To stop a running foot's sole from sliding off toward the toe, this part ties the sole's heel to a cleat on the blade's sloping shank. The datum is the shank's lower end. The blade there is about 53 mm wide and 6.2 thick. The cleat is 25 mm wide; its undercut waist is 2.5 mm high and ends in a 9 mm radius nose 33 mm up the shank. The foam heel offers flats on both sides, 65 mm apart, below the blade, and the whole foot may be 75 mm wide. A firm oval thumb pad, 14.5 × 9.5 mm, must be held where the hand pulls. Fastening is by hand with at most 60 N, the hold should take up the sole's tolerances, and the part works outdoors; 1,000 a year.

A strap that stretches takes up tolerances and needs no buckle. It is natural rubber of 65 Shore A, compression moulded in one piece. Kept stretched outdoors, plain natural rubber cracks from ozone, so the compound contains an antiozonant and wax. The wax blooms to the surface, so the faces to be cemented are roughened and wiped with solvent just before. The antiozonant stains, which black rubber hides, but it may tint a light foam or pad where they touch. Two wings, 1.5 mm thick, are cemented to the heel's flats and make the sole 68 mm wide. They rise past the blade's edges, turn over them with a 7 mm outer radius, and meet in a fork that surrounds the cleat.

The fork is 2.5 mm thick, to fit the waist's height. It is moulded 12 mm shorter than it sits, so each leg works about a quarter longer than moulded. I estimate 30 N of pull when hooked and 45 N to get it over the nose. Its edge overlaps the waist by 1 mm and is squashed there, which takes out play.

The pull tab is an oval ring, 20.5 × 14 mm and 3 thick, tilted up 20°. That leaves about 4 mm between its tip and the blade, where a fingertip can catch the soft ring and lift it, with the thumb on the pad. A stepped eye seats the pad, which is cemented in, as the step alone would let a finger push it out from behind.

CAD program (CadQuery, mm):

```python
"""Strap. As it sits, hooked over the cleat; with short = 12, as it is moulded.

x runs toward the toe from the bolt on top of the foot, y across, z up from the ground. The brief's datum, the shank's lower end,
is the origin of SHANK, at (-54.9, 0, 59.0); SHANK's own x runs up the shank. Angles round the blade's curves count from straight
down, positive toward the toe.
"""

import math
import cadquery as cq

BLADE_TOP = 191
ARM_T = 11
SOLE_T = 3.9  # at the sweep's lowest point
TAPER = 3  # the underside's centre lies this far behind the sweep's: 6.2 thick at the foot of the shank, 3.2 at the tip
BEND_R = 54
BEND = (-40, BLADE_TOP - ARM_T - BEND_R)
SWEEP = (34, 132)
SWEEP_R = 115
SOLE_W = 55
RAIL_PLAY = 0.2
RAIL_IN = SOLE_W / 2 + RAIL_PLAY
TREAD_R = 127
TREAD = (25, TREAD_R)
WEB_T, LUG_H = 1.6, 2.4
HEEL_X = -66.5
CAP_W = 66.5
CAP_H = 20
CLEAT_FROM = 5
CLEAT_L = 35.5
CLEAT_W = 25
CLEAT_HEEL_R = 5
CLEAT_SIDE_R, CLEAT_END_R = 50, 40
CLEAT_WAIST_R = 9  # so that the nose overhangs the strap
STRAP_T = 2.5
STRAP_BITE = 1  # hooked, the fork's edge is squashed this far by the cleat's waist
STRAP_SHOULDER = 7
FORK_TOP, FORK_NECK, FORK_LOW = 42, 11, 15
WING_IN, WING_T = 32.5, 1.5
WING_DROP = 1.5  # a wing's front edge starts this far under the blade's face,
WING_EDGE = ((-44, 1.7), (-39.5, 5), (-36.5, 12))  # passes these angles and depths,
WING_TO = -32  # and meets the outsole here
TAB_RISE, TAB_L, TAB_W, TAB_T = 20, 20.5, 14, 3
TAB_ROOT, TAB_EDGE, TAB_BLEND = 39.5, 1, 4
GRIP_L = 14.5
GRIP_W = 9.5
GRIP_SUNK = 1
GRIP_STEP = 1.5


def on(centre, radius, angle):
    """The point (x, z) of a curve at that angle."""
    return centre[0] + radius * math.sin(math.radians(angle)), centre[1] - radius * math.cos(math.radians(angle))


def shank_angle(bend_r, sweep, sweep_r):
    """Where the straight shank touches the bend and the sweep."""
    dx, dz = sweep[0] - BEND[0], sweep[1] - BEND[1]
    return math.degrees(math.atan2(dz, dx) - math.asin((sweep_r - bend_r) / math.hypot(dx, dz)))


def facing(centre, radius, angle):
    """A plane that touches a curve: x toward the toe, z toward the curve's centre."""
    x, z = on(centre, radius, angle)
    return cq.Plane((x, 0, z), (math.cos(math.radians(angle)), 0, math.sin(math.radians(angle))), (centre[0] - x, 0, centre[1] - z))


FAR = 300
SHANK_IN = shank_angle(BEND_R, SWEEP, SWEEP_R)
SHANK_T = SOLE_T - TAPER * math.sin(math.radians(SHANK_IN))
BED_R = TREAD_R - LUG_H - WEB_T
SHANK = facing(SWEEP, SWEEP_R, SHANK_IN).rotated((0, 0, 180))
WING_TOP = (HEEL_X - SHANK.origin.x) / SHANK.xDir.x
TAB = (
    cq.Location(SHANK)
    * cq.Location((TAB_ROOT, 0, 0))
    * cq.Location((0, 0, 0), (0, 1, 0), -TAB_RISE)
    * cq.Location((TAB_L / 2, 0, 0))
)


def heel_foot(x, radius=BED_R):
    return x, TREAD[1] - math.sqrt(radius**2 - (x - TREAD[0]) ** 2)


def wing_side():
    """From the side, a wing of the strap and all that lies on the blade above it."""
    def shank(u, height):
        point = SHANK.toWorldCoords((u, 0, height))
        return point.x, point.z

    start, low = on(SWEEP, SWEEP_R + WING_DROP, SHANK_IN), on(TREAD, BED_R, WING_TO)
    return (
        cq.Workplane("XZ")
        .moveTo(*heel_foot(HEEL_X))
        .lineTo(*shank(WING_TOP, 0))
        .lineTo(*shank(2 * FORK_TOP, 0))
        .lineTo(*shank(2 * FORK_TOP, CAP_H))
        .lineTo(*shank(0, CAP_H))
        .lineTo(*start)
        .spline([*[on(SWEEP, SWEEP_R + depth, angle) for angle, depth in WING_EDGE], low], includeCurrent=True)
        .radiusArc(heel_foot(HEEL_X), BED_R)
        .close()
        .extrude(CAP_W, both=True)
    )


def cleat_plan(nose_r):
    """The shield's outline, three arcs with round corners; a blunter nose gives its waist."""
    nose, left, right = (CLEAT_FROM + CLEAT_L, 0), (CLEAT_FROM, CLEAT_W / 2), (CLEAT_FROM, -CLEAT_W / 2)
    outline = (
        cq.Workplane("XY")
        .moveTo(*left)
        .radiusArc(nose, CLEAT_SIDE_R)
        .radiusArc(right, CLEAT_SIDE_R)
        .radiusArc(left, CLEAT_END_R)
        .close()
    )
    return (
        cq.Sketch()
        .face(outline.val())
        .vertices(">X")
        .fillet(nose_r)
        .reset()
        .vertices("<X")
        .fillet(CLEAT_HEEL_R)
        .reset()
    )


def neck_blend():
    """The arc between the neck's 45 degree side and the ring's ellipse: its start, middle and end."""
    a, b = TAB_L / 2 - TAB_EDGE / 2, TAB_W / 2 - TAB_EDGE / 2
    across = cq.Vector(1, 1, 0).normalized()
    side = across.dot(cq.Vector(-TAB_L / 2, TAB_W / 2 + 1, 0))
    near, far = math.pi / 2, math.pi
    for _ in range(60):
        t = (near + far) / 2
        out = cq.Vector(math.cos(t) / a, math.sin(t) / b, 0).normalized()
        centre = cq.Vector(a * math.cos(t), b * math.sin(t), 0) + out * TAB_BLEND
        if across.dot(centre) - side > TAB_BLEND:
            near = t
        else:
            far = t
    points = [centre - way * TAB_BLEND for way in (across, (across + out).normalized(), out)]
    return [(p.x, p.y) for p in points]


short = 0

# Natural rubber of 65 Shore A, black, with an antiozonant and wax, since it stays stretched outdoors. Roughen and wipe before cementing.
# Each leg of the fork sits a quarter longer than it is moulded; 45 N on the tab hook it over the nose
outer = WING_IN + WING_T
eye = cq.Location(SHANK.xDir * -short) * TAB

blend_from, blend_mid, blend_to = neck_blend()
neck = (  # blends the ring into the fork
    cq.Workplane("XY")
    .moveTo(-TAB_L / 2, -TAB_W / 2 - 1)
    .lineTo(blend_from[0], -blend_from[1])
    .threePointArc((blend_mid[0], -blend_mid[1]), (blend_to[0], -blend_to[1]))
    .lineTo(*blend_to)
    .threePointArc(blend_mid, blend_from)
    .lineTo(-TAB_L / 2, TAB_W / 2 + 1)
    .close()
    .extrude(TAB_T - TAB_EDGE)
)
tab = (
    cq.Workplane("XY")
    .ellipse(TAB_L / 2, TAB_W / 2)
    .extrude(TAB_T)
    .faces(">Z")
    .edges()
    .fillet(TAB_EDGE)
    .union(neck)
)

band = (  # over the blade and down both sides
    cq.Sketch()
    .push([(0, STRAP_T - CAP_H)])
    .rect(2 * outer, 2 * CAP_H)
    .reset()
    .vertices(">Y")
    .fillet(STRAP_SHOULDER)
    .reset()
    .push([(0, -FAR / 2)])
    .rect(2 * RAIL_IN, FAR, mode="s")
    .reset()
    .push([(0, -SHANK_T - FAR / 2)])
    .rect(2 * WING_IN, FAR, mode="s")
    .reset()
)

# the fork
top, low = FORK_TOP - short, FORK_LOW - short / 2
half = [(top, FORK_NECK / 2), (WING_TOP, WING_IN), (WING_TOP, CAP_W), (-FAR, CAP_W), (-FAR, WING_IN),
        (0, WING_IN), (low, CLEAT_W / 2)]
cleat = (
    cq.Workplane(SHANK)
    .pushPoints([(-STRAP_BITE - short, 0)])
    .placeSketch(cleat_plan(CLEAT_WAIST_R))
    .extrude(FAR, both=True)
)
fork = (
    cq.Workplane(SHANK)
    .polyline(half + [(x, -y) for x, y in reversed(half)])
    .close()
    .extrude(FAR, both=True)
    .cut(cleat)
)

# pull tab, with a stepped eye for the grip button, which is cemented in
grip_seat = (
    cq.Workplane(cq.Plane(eye))
    .workplane(offset=TAB_T)
    .ellipse(GRIP_L / 2, GRIP_W / 2)
    .extrude(-GRIP_SUNK)
)
grip_hole = (
    cq.Workplane(cq.Plane(eye))
    .ellipse(GRIP_L / 2 - GRIP_STEP, GRIP_W / 2 - GRIP_STEP)
    .extrude(TAB_T)
)

strap = (
    cq.Workplane(cq.Plane(SHANK.origin, (0, 1, 0), -SHANK.xDir))
    .placeSketch(band)
    .extrude(2 * FORK_TOP, both=True)
    .intersect(fork)
    .intersect(wing_side())
    .union(cq.Workplane(obj=tab.val().moved(eye)))
    .cut(grip_seat)
    .cut(grip_hole)
)

result = strap
```
